Each finger of a prosthetic hand hangs on the palm by a short link with two pins. This part is the palm's half of that hinge, made apart from the palm.

Datum: the pin's axis; x toward the fingertip, z toward the back of the hand.

- Palm: a mortise 12.1 mm wide, z 0.35 to 8.45, ending at x −9.5 and open in front.
- Pin: 2.5 mm, fixed in the link's cheeks, which stand 12.3 mm apart. The link leaves a room of 3.25 mm radius round the pin.
- The link turns from 0 to 49° toward the palm, and both ends must be stops. At 0° it offers an upright face at x 2, 10.4 mm wide, up to z 6.6. Beneath, it offers a face that runs from the pin's axis 25° downward, in two pockets that reach from 1.05 to 5.85 mm either side of the middle; a rib stands between them.
- A muscle passes along x at z 12 and needs a 10.2 mm way.
- Load: 5 N at a fingertip 89 mm away, from any side: 0.44 N m.
- 80 a year.

Made apart, the lug can be printed in whichever direction suits its load. I print it solid in ABS on its flank, so that the finger's pull runs along the layers, and then drill the bore to 2.55 mm.

The eye has a radius of 3 mm and fills the link's fork at 12 mm wide. Sideways, 0.44 N m over the 11.4 mm of bore between its chamfers gives 6 × 440 / (2.5 × 11.4²) = 8 MPa.

Behind the eye, a tenon 12 x 8 mm fits the mortise with 0.05 mm a side for cement. Above the eye, a flat face at x 2 butts on the link when the finger is straight. Under the eye, two heels reach 4.2 mm from the pin. Their faces lie 74° below the axis, which is the link's 25° plus its 49° of travel, so they land flat. A round trough clears the muscle.

The part in build123d (millimetres):

```python
"""Knuckle lug. A knuckle's lug, with the seat on which the link butts and the tenon that is cemented into the palm; origin 12 mm above its pin, on the muscle's axis."""

import math
from collections import namedtuple
from build123d import *

GAP = 0.3  # between printed faces that move
TUBE_D = 8
CLOTH = 0.5
MUSCLE_D = TUBE_D + 2 * CLOTH
MUSCLE_WAY = MUSCLE_D + 0.8  # the muscle's way in the finger; the lug's trough is 0.4 wider
Joint = namedtuple("Joint", "pitch radius width lug_radius lug_width drop past shut pin")
Pin = namedtuple("Pin", "d length")
KNUCKLE = Joint(8, 3.5, 18, 3, 12, 12, 0, 49, Pin(2.5, 17))
END_JOINT = Joint(8, 2, 10.4, 2, 6, 6.5, 3, 25, Pin(1.2, 10))
THUMB_KNUCKLE = Joint(6.5, 3.5, 15.2, 2.5, 9, 7.2, 1, 22.5, Pin(2, 14))
TUCKED = (END_JOINT, THUMB_KNUCKLE)  # joints of another kind, which this part doesn't have
PIN_PLAY = 0.05
LEAD_IN = 0.3
SPOT_FACE = 1.2
SEAT_RUN_OUT = 1.8  # an end joint's seat runs on past its pin
HORN_SEAT = 2
HEEL_REACH, HEEL_ANGLE, HEEL_LAND, HEEL_WIDTH = 4.2, 74, 13, 4.5  # from the pin; degrees under the x axis, and of its blunt end
LUG_NECK = 0.6  # how far a knuckle lug's neck reaches under its pin
THROAT, LUG_REACH, LUG_TOP = 26, 4.8, 4.2  # for the lugs of other joints
TENON = (9.5, 0.4, 8.4)


def outline(corners):
    """A flat face through corners (x, y, radius)."""
    points, edges, ends = [Vector(c[0], c[1]) for c in corners], [], []
    for k, corner in enumerate(corners):
        here, radius = points[k], corner[2]
        back, on = (points[k - 1] - here).normalized(), (points[(k + 1) % len(points)] - here).normalized()
        half = math.acos(back.dot(on)) / 2
        reach = radius / math.tan(half)
        ends.append((here + back * reach, here + on * reach))
        if k:
            edges.append(Edge.make_line(ends[-2][1], ends[-1][0]))
        if radius:
            edges.append(Edge.make_three_point_arc(ends[-1][0], here + (back + on).normalized() * radius * (1 / math.sin(half) - 1), ends[-1][1]))
    return Face(Wire([*edges, Edge.make_line(ends[-1][1], ends[0][0])]))


def across(corners, y0=-50, y1=50):
    """An outline in x and z, drawn out from y0 to y1."""
    return Solid.extrude(Plane.XZ.offset(-y0) * outline(corners), (0, y1 - y0, 0))


def block(x0, x1, y0, y1, z0, z1):
    return Solid.make_box(x1 - x0, y1 - y0, z1 - z0, Plane.XY.shift_origin((x0, y0, 0)).offset(z0))


def rod(d, a, b):
    """A cylinder from a to b."""
    way = Vector(b) - Vector(a)
    return Solid.make_cylinder(d / 2, way.length, Plane(a, z_dir=way))


def bore(d, z0, z1):
    return rod(d, (0, 0, z0), (0, 0, z1))


ALONG_Y = Rot(-90, 0, 0)


def polar(radius, turn):
    return radius * math.cos(math.radians(turn)), radius * math.sin(math.radians(turn))


def at_heels(corners, play=0.0):
    """An outline in x and z, drawn out over each of a knuckle lug's two heels."""
    outer = KNUCKLE.lug_width / 2 - LEAD_IN
    return [across(corners, side * (outer - HEEL_WIDTH - play), side * (outer + play)) for side in (1, -1)]


def lug(joint, way):
    """The tongue that runs on a pin between the link's cheeks; a knuckle's has two heels."""
    r, z = joint.lug_radius, -joint.drop
    if joint == KNUCKLE:
        root, end, top = joint.radius + GAP, joint.radius + 2, joint.radius + 1
        neck = ((0.5, -LUG_NECK), (root, -LUG_NECK), (end, 1), (end, top), (0.5, top))
    else:
        throat = polar(LUG_REACH, -THROAT)
        neck = ((0, 0), throat, (throat[0], LUG_TOP), (-r, LUG_TOP), (-r, 0.6))
    with BuildPart() as tongue:
        with BuildSketch(Plane.XZ):
            with Locations((0, z)):
                Circle(r)
        extrude(amount=joint.lug_width / 2, both=True)
        chamfer(tongue.edges().filter_by(GeomType.CIRCLE), LEAD_IN)
        add(across([(way * x, z + high, 0) for x, high in neck], -joint.lug_width / 2, joint.lug_width / 2))
        if joint == KNUCKLE:
            back = HEEL_ANGLE + HEEL_LAND + math.degrees(math.acos((r - 0.05) / HEEL_REACH))
            heel = ((0, 0), polar(HEEL_REACH, -HEEL_ANGLE), polar(HEEL_REACH, -HEEL_ANGLE - HEEL_LAND), polar(r - 0.05, -back))
            add(at_heels([(-way * x, z + high, 0) for x, high in heel]))
    return tongue.part


def lead_in(d, size=LEAD_IN):
    """The chamfer of a bore that opens upward at the origin."""
    return Pos(0, 0, -size) * Solid.make_cone(d / 2, d / 2 + size + 0.1, size + 0.1)


def tenon(play=0.0):
    """The tenon of a knuckle's lug; with play, its mortise, which runs out past the pin."""
    (end, under, top), half, z = TENON, KNUCKLE.lug_width / 2 + play, -KNUCKLE.drop
    return block(-end, 6 if play else -0.5, -half, half, z + under - play, z + top + play)


def pin_seat(joint):
    """A pin's seat in two cheeks, about the y axis. It is blind, but for an end joint's."""
    d, deep = joint.pin.d, joint.pin.length + SEAT_RUN_OUT * (joint == END_JOINT)
    mouth = bore(d + SPOT_FACE, 0, 5) if joint in TUCKED else bore(d, 0, 1)
    return Pos(0, joint.width / 2, 0) * ALONG_Y * (bore(d, -deep, 0) + lead_in(d) + mouth)


def running_bore(joint):
    """A pin's bore in a lug, about the y axis."""
    half, d = joint.lug_width / 2, joint.pin.d + PIN_PLAY
    with BuildPart() as hole:
        add(bore(d, -half - GAP, half + GAP))
        add([Rot(turn, 0, 0) * Pos(0, 0, half) * lead_in(d) for turn in (0, 180)])
    return ALONG_Y * hole.part


def pin_hole(joint):
    """The hole for the pin under the origin; a knuckle's is the running bore in its lug."""
    if joint in TUCKED:
        return Pos(0, 0, -joint.drop) * Rot(180 * (joint == THUMB_KNUCKLE), 0, 0) * pin_seat(joint)
    return Pos(0, 0, -joint.drop) * running_bore(joint)


half, z, seat = KNUCKLE.lug_width / 2, -KNUCKLE.drop, HORN_SEAT
with BuildPart() as piece:
    add(tenon())
    chamfer(piece.faces().sort_by(Axis.X)[0].edges(), LEAD_IN)
    add(lug(KNUCKLE, -1) & block(-KNUCKLE.radius - 0.2, 10, -10, 10, -20, 0))
    add(across(((-1, z + 1.5, 0), (seat, z + KNUCKLE.radius + GAP, 0), (seat, z + TENON[2], 0), (-1, z + TENON[2], 0)), -half, half))
    add([pin_hole(KNUCKLE), rod(MUSCLE_WAY + 0.4, (-16, 0, 0), (12, 0, 0))], mode=Mode.SUBTRACT)

result = piece.part
```
